A rubber-faced wheel drives a curved belt by pressing up on its return run. Design the upright mount for the wheel's gear motor.

Zero height is the top of two braces of 40 x 40 x 2 mm tube, rounded 4 mm at the corners, that the mount stands on. In the mount's plane their centre lines are 107 mm to each side of the middle. The wheel's axis is 323 mm up and square to the mount, and the belt's underside is 402 mm up. The motor is flanged to one side, with four M8 threads on a 90 mm square and an 18 mm shaft that passes through. The wheel runs on the other side, its middle 49 mm from the middle of the mount's thickness.

The wheel needs about 1.1 kN against the belt to transmit 560 N, and it must be adjustable in height by a few millimetres as the rubber wears. The motor weighs 11 kg. Dry indoor use; 30 a year.

The wheel presses 49 mm to one side of the mount, so the plate bends out of its plane by 1,100 x 49 = 54 Nm. Across the shaft hole about 129 mm of width remains. In 6 mm sheet that gives 54,000 / 774 = 70 MPa. The weakest section is at the foot, which is held only on the flat tops of the two braces, 32 mm on each. There the 64 mm give 54,000 / 384 = 141 MPa. 304 yields at about 210 MPa and so carries both.

The foot is 270 mm wide and so covers both braces, where it is welded. From there the plate tapers to 132 mm at the top, enough round the motor's screws. The top edge is 385 mm up and stays 17 mm below the belt.

The motor's four screws go through upright slots, 9 mm wide and 17 mm long, which let the motor and wheel move 4 mm up or down to set the squeeze. The shaft passes through a 28 mm hole, which leaves 5 mm all round, so it stays clear through that adjustment. The piece is flat and comes straight off the laser, then is passivated.

The model, in build123d:

```python
"""Wheel motor plate. Heights run from the floor; the top of the braces, the brief's zero, is at 392."""

from build123d import *

CUT = Mode.SUBTRACT
LEVEL = 850  # top of the belt's upper run, from the floor
CLEAR = {3: 3.4, 4: 4.5, 5: 5.5, 6: 6.6, 8: 9, 10: 11, 12: 13.5, 14: 15.5, 16: 17.5, 20: 22}  # ISO 273 medium
TUBE_40 = (40, 40, 2)
MOTOR_SLOT_L = 17  # lets a gear motor move 4 each way
BULKHEAD_T = 6
WORM_50 = (50, 60, 85, 125, 240, 116, 90, 18)
BELT_T = 3
NOSE_D = 50
BELT_SQUEEZE = 1
NOSE_Z = LEVEL - BELT_T - NOSE_D / 2
BRACE_Z = (372, 610)
WHEEL_D = 160
WHEEL_Z = NOSE_Z - NOSE_D / 2 - BELT_T - WHEEL_D / 2 + BELT_SQUEEZE


def grid(width, height, x=0, y=0):
    """The corners of a hole pattern."""
    return [(x + i * width / 2, y + j * height / 2) for i in (-1, 1) for j in (-1, 1)]


def holes(d, *centres):
    """Round holes in the open sketch."""
    with Locations(*centres):
        Circle(d / 2, mode=CUT)


def slot(d, length, *centres, rotation=0):
    with Locations(*centres):
        SlotOverall(length, d, rotation=rotation, mode=CUT)


with BuildPart() as plate:
    with BuildSketch(Plane.YZ):
        low = BRACE_Z[0] + TUBE_40[1] / 2
        Polygon((-135, low), (135, low), (135, low + 40), (66, WHEEL_Z + 62), (-66, WHEEL_Z + 62), (-135, low + 40), align=None)
        holes(WORM_50[7] + 10, (0, WHEEL_Z))
        slot(CLEAR[8], MOTOR_SLOT_L, *grid(WORM_50[6], WORM_50[6], 0, WHEEL_Z), rotation=90)  # sets the squeeze on the belt
    extrude(amount=BULKHEAD_T)

result = plate.part
```
